The 70 mm handwheel of a height gauge is plastic, and its shaft is steel. This part carries the torque between them. Distances run outward from its inner end face.

- Fit a shaft with a 5.96 mm square from 0 to 10.2 mm. At 0 the shaft has a round shoulder of 7.96 mm.
- The inner face also presses on a thrust ring, 8 mm inside and 14 mm outside.
- An M5 nut with a 10 mm washer clamps the outer end.
- The wheel's ABS hub surrounds the part from 4.5 to 10.6 mm and is 17.2 mm in outside diameter. It needs at least 2.5 mm of wall.
- Pass on 2.0 N·m, from 60 N on the crank at 33.5 mm, without working loose.
- Indoor use with light oil; 4,000 pieces yearly.

A square hole in the ABS itself would have to take 2 N·m on flats only 6 mm wide. The steel collar takes the square and passes the torque to the plastic at a larger diameter. Its outer end is 12 mm across and 6.1 mm long, and it is knurled so that the hub moulded round it cannot turn. The shear there is 2,010 / 6 / (π × 12 × 6.1) = 1.5 MPa, little for ABS, and 2.6 mm of hub wall remains.

Free-cutting steel suits a small part turned and knurled from bar. The 6 mm square runs right through, so a broach can pass.

A 15 mm flange, 2.5 mm thick, backs the hub and stops it sliding toward the slider. The 10.5 mm neck behind it meets the thrust ring and leaves 1 mm of steel outside the square's corners.

The collar is 10.6 mm long, so the nut clamps steel between washer and shaft shoulder. The plastic carries none of that force and cannot creep under it.

The part in CadQuery (millimetres):

```python
"""Wheel collar. The wheel is moulded onto its knurled end."""

import cadquery as cq

SHIELD_X = (31, 35)
WAVE_GAP = 0.6
THRUST_T = 0.2
SQUARE = 6
INSERT_D = 12
COLLAR_X, HUB_X = (SHIELD_X[1] + WAVE_GAP + 2 * THRUST_T, 40.5), (40.5, 46.6)
COLLAR_L = HUB_X[1] - COLLAR_X[0]


def size(span):
    return span[1] - span[0]


def turned(profile):
    """Feature: a closed profile of (diameter, z), revolved about Z."""
    points = [(d / 2, z) for d, z in profile]
    return cq.Workplane("XZ").polyline(points).close().revolve(360, (0, 0, 0), (0, 1, 0))


COLLAR = [(10.5, 0), (10.5, 2), (15, 2), (15, size(COLLAR_X)), (INSERT_D, size(COLLAR_X)), (INSERT_D, COLLAR_L)]

collar = turned([(0, 0), *COLLAR, (0, COLLAR_L)])
collar = collar.cut(cq.Workplane("XY").rect(SQUARE, SQUARE).extrude(COLLAR_L))

result = collar
```
